Each of three fingers on a powered hand exoskeleton has its own small screw actuator. This part holds the actuator's rear end and the linkage pivots in front of it. Make 450 a year.

Datum: the rear eye's axis; x forward, z up, in mm.

- Rear eye with its sleeves: 7.1 wide, 3.8 in radius, on an M3 screw.
- Actuator underside: z -7.3 from x 5 to 42, then z -6 up to x 75.7.
- Lever pivot (92.5, -5.5): 3 mm pin; the lever's cheeks are 7.2 apart inside and 11 outside.
- Guide-link pivot (100.2, -8.9): 3 mm pin; link 4 thick.
- Mounting plate at z -12, with M2.5 screws from below at x 22.5, 48.5 and 66.5.
- The next actuator passes 8.5 to the right of the eye's middle.
- Rod load is 48 N either way. The part must also stop the lever after 115.5° of forward swing, where the edge of its cheeks is 3.0 from the guide-link pivot.

The actuator leaves less than 5 mm above the plate, so the body is a flat bar 4 mm thick and 11 mm wide, with its top at z -8. Three tapped M2.5 holes go through it. At a hole, 48 N acting 10 mm above the bar's middle gives 480 / (8.5 × 4² / 6) = 21 MPa, so 6061 is ample. The bar, clevis and pivots are milled in one piece, which keeps their spacing.

The rear clevis is 7.2 mm wide inside. Its right cheek is 2.9 mm thick and tapped M3; the left is 1.9 mm. A 12 mm screw ends flush in the thicker cheek, 2 mm from the next actuator, where a nut would not fit.

In front the bar narrows to a 7 mm nose that enters the lever. Beyond it, an 11 mm head is slotted 4.2 mm for the guide link. A lug on that head, 2.1 mm in radius, catches both lever cheeks at the end of the stroke.

The model, in build123d:

```python
"""Base. Carries the actuator's rear eye, the lever on its nose, and the guide link in its head.

The origin is 74.5 ahead of the rear eye's axis, at the same height."""

import math
from typing import NamedTuple
from build123d import *

PIN = 3.0  # reamed H7
M25 = 2.5
M3 = 3.0
M3_CLEAR = 3.1
EYE = 2.7  # radius of a link's eye
SMALL_EYE = 2.1  # radius of the lug that stops the lever
CORNER = 1.6
SLOT = 4.2
BEAM_W = 7.0
FORK_IN, FORK_OUT = 7.2, 11.0
SLOT_ROOM = 1.7
NOSE, HEAD, LEVER_BOSS, ROD_BOSS = 2.7, 2.8, 3.3, 4.0
LEVER_BRIDGE, WAIST = 2.1, (5.4, 2.5, 3.0)  # the waist clears the rod's shoulder: from its eye, half width, radius
CAP_NOTCH = ((-0.1, 4.9), (-0.7, 0.0), 2.0)  # in a finger's lever, round the corner of the actuator's tube: two centres, radius
BASE_TOP, BASE_FOOT = -8.0, -12.0
BASE_SCREWS = (-8.0, -26.0, -52.0)
TAIL_SCREW = 12  # ends flush in the thicker cheek of a base's clevis, 2 from the next actuator
RIB_FRONT = -7.6
STRAP_W = 10.0


class Size(NamedTuple):
    """A set of cradles: half width of the first, heights of the three roofs inside, and the dowels that hold the beam."""

    half: float
    roofs: tuple
    dowels: tuple
    bridge_end: float
    cuff_start: float
    strap: float


LARGE = Size(14.0, (10.8, 9.3, 8.3), (-12.0, RIB_FRONT), 13.0, -30.0, STRAP_W)


class Digit(NamedTuple):
    """Pivots of one linkage, as (forward, up) from the front end of its actuator's tube, the thumb's from a point behind and below it.

    Base, lever, beam and guide link make a four-bar that turns the first cradle about the wearer's knuckle, to under 4 mm."""

    tail: tuple  # the actuator's rear eye
    rod: tuple
    nose: tuple  # the lever on the base
    knuckle: tuple  # the beam on the lever
    guide_foot: tuple  # the guide link on the base
    guide_head: tuple  # and on the beam
    belly: tuple  # corners of the beam's tail, from the lever to its fork
    back: tuple
    top: tuple  # the upper link or the stay on the lever
    ears: tuple  # the coupler or the stay on the second cradle
    pip: tuple
    slope: float  # of the first phalanx
    tip_slope: float  # of the last
    stroke: float  # to where the lever lands on the base's head; the controller stays 0.3 short
    size: Size
    knee: tuple = ()  # where the lever's neck meets its cheeks
    hub: tuple = ()  # the upper link's front
    foot: tuple = ()  # the rocker on the beam
    dip: tuple = ()
    tip: tuple = ()  # the rails on the third cradle
    offset: float = 0  # of the finger from its actuator
    crank: tuple = ()  # rear and front of the beam's cross piece there, from the guide link's pin
    slot: float = 7.5  # how far that link's slot in the beam reaches forward


LONG = Digit(tail=(-74.5, 0), rod=(7.5, 0), nose=(18, -5.5), knuckle=(3.9, 5.5), guide_foot=(25.7, -8.9), guide_head=(17.4, 2.8),
             belly=((12.5, 0.6, 3), (21.5, -1.8, 5), (29.5, -6.3, 5), (40, -10)), back=((11.5, 9, 5), (25, 2.2, 5), (30, -1.5, 6), (45, -6)),
             top=(-6.4, 19.9), knee=(-0.3, 10.8), hub=(31.8, 1.7), foot=(40.4, -7.9), ears=(60.7, -0.1),
             pip=(62.9, -18.3), dip=(85.5, -16.6), tip=(90.3, -3.4), slope=10, tip_slope=5, stroke=20, size=LARGE)


def polar(length, angle, about=(0, 0)):
    return about[0] + length * math.cos(math.radians(angle)), about[1] + length * math.sin(math.radians(angle))


def heading(a, b):
    return math.degrees(math.atan2(b[1] - a[1], b[0] - a[0]))


def seen(point, origin, angle):
    """The point in a link's own coordinates."""
    return polar(math.dist(origin, point), heading(origin, point) - angle)


def placed(point, origin, angle):
    return polar(math.hypot(*point), heading((0, 0), point) + angle, origin)


def disc(at, radius):
    return Face(Wire.make_circle(radius, Plane((at[0], at[1], 0))))


def outline(*corners):
    """A polygon; a corner (x, y, r) is rounded."""
    runs = []
    for k, corner in enumerate(corners):
        here = Vector(*corner[:2])
        if len(corner) == 2:
            runs.append([here])
            continue
        back, on = ((Vector(*c[:2]) - here).normalized() for c in (corners[k - 1], corners[(k + 1) % len(corners)]))
        half, radius = math.acos(back.dot(on)) / 2, corner[2]
        reach = radius / math.tan(half)
        runs.append([here + back * reach, here + (back + on).normalized() * (radius / math.sin(half) - radius), here + on * reach])
    edges = []
    for run, after in zip(runs, runs[1:] + runs[:1]):
        if len(run) == 3:
            edges.append(Edge.make_three_point_arc(*run))
        if (after[0] - run[-1]).length > 1e-6:
            edges.append(Edge.make_line(run[-1], after[0]))
    face = Face(Wire(edges))
    return face if face.normal_at().Z > 0 else -face


def box2(x0, x1, y0, y1, radius=0):
    return outline(*((x, y, radius) if radius else (x, y) for x, y in ((x0, y0), (x1, y0), (x1, y1), (x0, y1))))


def belt(*circles):
    """The outline that a belt takes round circles ((x, y), r)."""
    here, angle, edges = max(circles, key=lambda c: c[0][0] + c[1]), 0.0, []
    spans = []
    while angle < 360:
        ways = [((heading(here[0], c[0]) - math.degrees(math.acos((here[1] - c[1]) / math.dist(here[0], c[0]))) - angle + 1e-7) % 360,
                 c) for c in circles if c is not here]
        turn, after = min(ways, key=lambda way: way[0])
        spans.append([here, angle, angle + turn - 1e-7])
        here, angle = after, angle + turn - 1e-7
    spans[0][1] = spans.pop()[1] - 360
    for ((at, r), start, end), ((next_at, next_r), *_) in zip(spans, spans[1:] + spans[:1]):
        edges.append(Edge.make_three_point_arc(*(polar(r, a, at) for a in (start, (start + end) / 2, end))))
        edges.append(Edge.make_line(polar(r, end, at), polar(next_r, end, next_at)))
    return Face(Wire(edges))


def blend(*faces, radius=CORNER):
    """Outlines merged, with the notches between them rounded."""
    face = faces[0].fuse(*faces[1:]).clean().faces()[0]
    ends = [(edge.position_at(t), edge.tangent_at(t)) for edge in face.edges() for t in (0, 1)]
    meeting = lambda v: [way for at, way in ends if (at - Vector(v)).length < 1e-4]
    notches = [v for v in face.vertices() if abs(meeting(v)[0].dot(meeting(v)[1])) < 0.999]
    return face.fillet_2d(radius, notches) if notches else face


def across(face, y0, y1, mode=Mode.ADD):
    """A side view (x, z), extruded from y0 to y1."""
    return extrude(Plane.XZ.offset(-y1) * face, y1 - y0, dir=(0, -1, 0), mode=mode)


def upward(face, z0, z1, mode=Mode.ADD, on=Plane.XY):
    """A plan (x, y), extruded from z0 to z1."""
    return extrude(on.offset(z0) * face, z1 - z0, dir=on.z_dir, mode=mode)


def cross_holes(diameter, *points):
    for point in points:
        across(disc(point, diameter / 2), -50, 50, Mode.SUBTRACT)


def base_screws(digit):
    return [x for x in BASE_SCREWS if x > digit.tail[0] + 10]


def lever_turn(digit):
    """How far the whole stroke swings the lever."""
    ground, crank, shut = (math.dist(*ends) for ends in ((digit.tail, digit.nose), (digit.rod, digit.nose), (digit.tail, digit.rod)))
    start, end = (math.acos((ground**2 + crank**2 - length**2) / (2 * ground * crank)) for length in (shut, shut + digit.stroke))
    return math.degrees(end - start)


def on_lever(digit, point):
    """The lever's x runs from its top pivot to the base's nose."""
    return seen(point, digit.top, heading(digit.top, digit.nose))


def head_stop(digit):
    """Centre of the lug on the base's head that the lever's cheeks land on at the end of the stroke."""
    turn, slope = lever_turn(digit), heading(digit.top, digit.nose)
    head = on_lever(digit, polar(math.dist(digit.nose, digit.guide_foot), heading(digit.nose, digit.guide_foot) + turn, digit.nose))
    gap, landing, _ = lever_side(digit).distance_to_with_closest_points((*head, 0))
    return polar(round(gap - 0.03, 2) - SMALL_EYE, heading(head, tuple(landing)) + slope - turn, digit.guide_foot)


def head_slot_start(digit):
    """The thumb's guide link stands so near the lever that its slot forks the nose."""
    return digit.nose[0] + (NOSE - 0.7 if digit.dip else -NOSE)


def lever_side(digit):
    rod, nose, knuckle = (on_lever(digit, p) for p in (digit.rod, digit.nose, digit.knuckle))
    bosses = ((knuckle, EYE), (rod, ROD_BOSS), (nose, LEVER_BOSS))
    if digit.knee:
        knee = on_lever(digit, digit.knee)
        side = blend(belt(((0, 0), EYE - 0.1), (knee, EYE - 0.4)), belt((knee, EYE - 0.3), *bosses))
        side -= belt(*((on_lever(digit, at), CAP_NOTCH[2]) for at in CAP_NOTCH[:2]))
    else:
        side = belt(((0.5 - SLOT_ROOM - LEVER_BRIDGE, 0), LEVER_BOSS), ((0, 0), LEVER_BOSS + 0.1), *bosses)
    along, half, radius = WAIST
    return (side - disc(placed((along, -half - radius), rod, heading(rod, nose)), radius)).faces()[0]


digit = LONG

tail, nose, head, half = digit.tail, digit.nose, digit.guide_foot, FORK_OUT / 2
rear, front, lug = tail[0] - ROD_BOSS, tail[0] + ROD_BOSS, head_stop(digit)
with BuildPart() as part:
    across(box2(rear, 4, BASE_FOOT, BASE_TOP), -half, half)
    across(outline((rear, BASE_FOOT), (front, BASE_FOOT), (front, tail[1] + ROD_BOSS, ROD_BOSS), (rear, tail[1] + ROD_BOSS, ROD_BOSS)),
           half - TAIL_SCREW, half)
    upward(outline((front, half - TAIL_SCREW), (front + 6, -half), (front, -half)), BASE_FOOT, BASE_TOP)
    across(belt(((3, (BASE_TOP + BASE_FOOT) / 2), (BASE_TOP - BASE_FOOT) / 2), (nose, NOSE), (head, HEAD - 0.1)), -BEAM_W / 2, BEAM_W / 2)
    across(belt((head, HEAD), (lug, SMALL_EYE)), -half, half)
    for side in (1, -1):
        upward(outline((-1, side * half), (4, side * BEAM_W / 2), (4, side * half)), BASE_FOOT, 0, Mode.SUBTRACT)
    upward(box2(rear - 1, front + 1, -FORK_IN / 2, FORK_IN / 2), BASE_TOP, 12, Mode.SUBTRACT)
    upward(box2(head_slot_start(digit), head[0] + 10, -SLOT / 2, SLOT / 2, CORNER), BASE_FOOT - 4, 0, Mode.SUBTRACT)
    across(disc(tail, M3_CLEAR / 2), 0, half, Mode.SUBTRACT)
    across(disc(tail, M3 / 2), half - TAIL_SCREW, 0, Mode.SUBTRACT)
    cross_holes(PIN, nose, head)
    for x in base_screws(digit):
        upward(disc((x, 0), M25 / 2), BASE_FOOT, BASE_TOP, Mode.SUBTRACT)

result = part.part
```
